Six of these per transformer, 120,000 a year, each hold a field wire against a copper bar. Datum: the top of the bar's contact face; y towards the wire, z up.

- The bar is 1.21 mm thick. Its top 4.85 mm is 3.2 mm wide; below that it is 5.9 mm wide, with a flat back down to about z = −12.
- Wires up to 4 mm² come from above, in front of the contact face.
- A 3.5 mm screwdriver, pushed down behind the bar, must open the clamp. A wall at y = 6.05 may serve as its stop.
- Room: 6.2 mm wide; z from 0.15 to −19.3; back to y = −8.9 at the top, −6.9 at z = −12 and −8.1 below z = −15.
- At least 15 N on a 2.5 mm² wire, without retightening, for the product's life. The wire must also be keyed against a 60 N pull.
- It need not carry current.

The clamp must follow the wire as the copper settles, so it needs a long, soft spring in a small chamber. I bend a loop from 0.61 mm stainless 301 in spring temper, 5.9 mm wide. It is blanked in a die and looped on a multi-slide, along the rolling direction, with an inside radius of 2.45 mm, four thicknesses.

A short leg lies on the bar's back. The loop turns round below it, rises behind with a waist, and crosses the bar just below its top. There a 3.5 x 4.5 mm window takes both tongue and wire, and its far edge pulls the wire onto the bar. The screwdriver pushes the rear limb forward, and the tip meets the wall after 2.9 mm, which limits the strain.

With a preload of 6 N on the bar I estimate 19 N on 2.5 mm² and 22 N on 4 mm². The latter gives 22 x 17.5 / (5.9 x 0.61² / 6) = 1,050 MPa in the bow. At the stop I estimate 1,210 MPa, which is high even for spring temper; that it takes no set is to be tested. The window's edge stays sharp to bite the wire; its hold needs a pull test.

The preload comes from the bow. A loop that just closes on the bar, with the window's free far edge only 0.04 mm behind the bar's face, lacks it: at about 6.2 N/mm it would give 6.2 x (2.05 + 0.04) = 13 N on a stranded 2.5 mm² wire and 11 N on a solid one, 2 to 4 N too little. So I bend the bow 3.7° more open than that, and the free edge stands 1 mm behind the face: 6.2 x (2.05 + 1) = 19 N, and 17 N on a solid wire.

Free, the loop's back reaches y = −9.2, beyond its room; on the bar it comes forward to about −8.4. So the loop is squeezed by 1 mm and put on the bar first, and the two go into the chamber together.

CAD program (CadQuery, mm):

```python
"""Clamp spring. A loop that lies on the bar's back; the far edge of its window pulls the wire against the bar's face.

The brief's datum, the top of the bar's contact face, lies here at y = 10.155, z = 30.85."""

from math import cos, radians, sin, tan
import cadquery as cq

BAR_T = 1.21
BAR_Y = 9.55
TONGUE_W = 3.2
BAR_FACE, BAR_BACK = BAR_Y + BAR_T / 2, BAR_Y - BAR_T / 2
SPRING_T, SPRING_R, SPRING_W, WAIST_LEAN, KNEE_LEAN = 0.61, 2.45, 5.9, 10, 17  # with 6 N of preload: 19 N on a wire of 2.5 mm2; 28 N and 1210 MPa at the stop
BOW_Z, WAIST_Z, LEG_TOP, CLAMP_Z, CLAMP_TIP = 12, 20, 27.3, 29.5, 13.3  # shut, the tip lies across the wire's way in
WINDOW_W = 3.5
WINDOW_L = 4.5
PINCH = 0.04
BOW_OPEN = 3.7  # the free bow is this much more open than when shut: the window's far edge then stands 1 mm behind the bar's face, for the preload
SPRING_Y = BAR_BACK - SPRING_T / 2
BOW_CENTRE = (SPRING_Y - SPRING_R - SPRING_T / 2, BOW_Z + SPRING_R + SPRING_T / 2)
WINDOW_Y = BAR_FACE - PINCH - WINDOW_L / 2


def polar(centre, radius, angle):
    return (centre[0] + radius * cos(radians(angle)), centre[1] + radius * sin(radians(angle)))


def bend_centre(corner, start, end):
    """The centre of the bend that rounds this corner of the middle line, between two radius angles."""
    reach = (SPRING_R + SPRING_T / 2) / cos(radians((end - start) / 2))
    return polar(corner, -reach, (start + end) / 2)


def spring_section():
    """The section of the strip, down the leg, round the bow and up to the clamp's tip, then back.

    The clamp lies level here, as when shut, and the leg leans out by the bow's extra opening."""
    middle_r = SPRING_R + SPRING_T / 2
    back = SPRING_Y - middle_r * (1 + tan(radians(45 + WAIST_LEAN / 2)))  # the bow is one arc
    waist = back + (WAIST_Z - BOW_Z) * tan(radians(WAIST_LEAN))
    knee = waist - (CLAMP_Z - WAIST_Z) * tan(radians(KNEE_LEAN))

    bow_arc = (BOW_CENTRE, -BOW_OPEN, -180 - WAIST_LEAN)
    waist_arc = (bend_centre((waist, WAIST_Z), -WAIST_LEAN, KNEE_LEAN), -WAIST_LEAN, KNEE_LEAN)
    knee_arc = (bend_centre((knee, CLAMP_Z), 180 + KNEE_LEAN, 90), 180 + KNEE_LEAN, 90)
    inside, outside = SPRING_R, SPRING_R + SPRING_T
    leg_front, leg_rear = [
        polar(polar(BOW_CENTRE, r, -BOW_OPEN), LEG_TOP - BOW_CENTRE[1], 90 - BOW_OPEN) for r in (outside, inside)
    ]

    section = cq.Workplane("YZ").moveTo(*leg_front)
    for (centre, start, end), r in ((bow_arc, outside), (waist_arc, inside), (knee_arc, outside)):
        section = section.lineTo(*polar(centre, r, start)).threePointArc(
            polar(centre, r, (start + end) / 2), polar(centre, r, end)
        )
    section = section.lineTo(CLAMP_TIP, CLAMP_Z + SPRING_T / 2).lineTo(CLAMP_TIP, CLAMP_Z - SPRING_T / 2)
    for (centre, start, end), r in ((knee_arc, inside), (waist_arc, outside), (bow_arc, inside)):
        section = section.lineTo(*polar(centre, r, end)).threePointArc(
            polar(centre, r, (start + end) / 2), polar(centre, r, start)
        )
    return section.lineTo(*leg_rear).close()


window = (
    cq.Workplane("XY", origin=(0, WINDOW_Y, CLAMP_Z))
    .box(WINDOW_W, WINDOW_L, 2 * SPRING_T)
    .edges("|Z")
    .fillet((WINDOW_W - TONGUE_W) / 2)
)

loop = spring_section().extrude(SPRING_W / 2, both=True).cut(window)
result = loop.rotate((0, *BOW_CENTRE), (1, *BOW_CENTRE), BOW_OPEN)  # free, with the leg upright on the bar's back
```
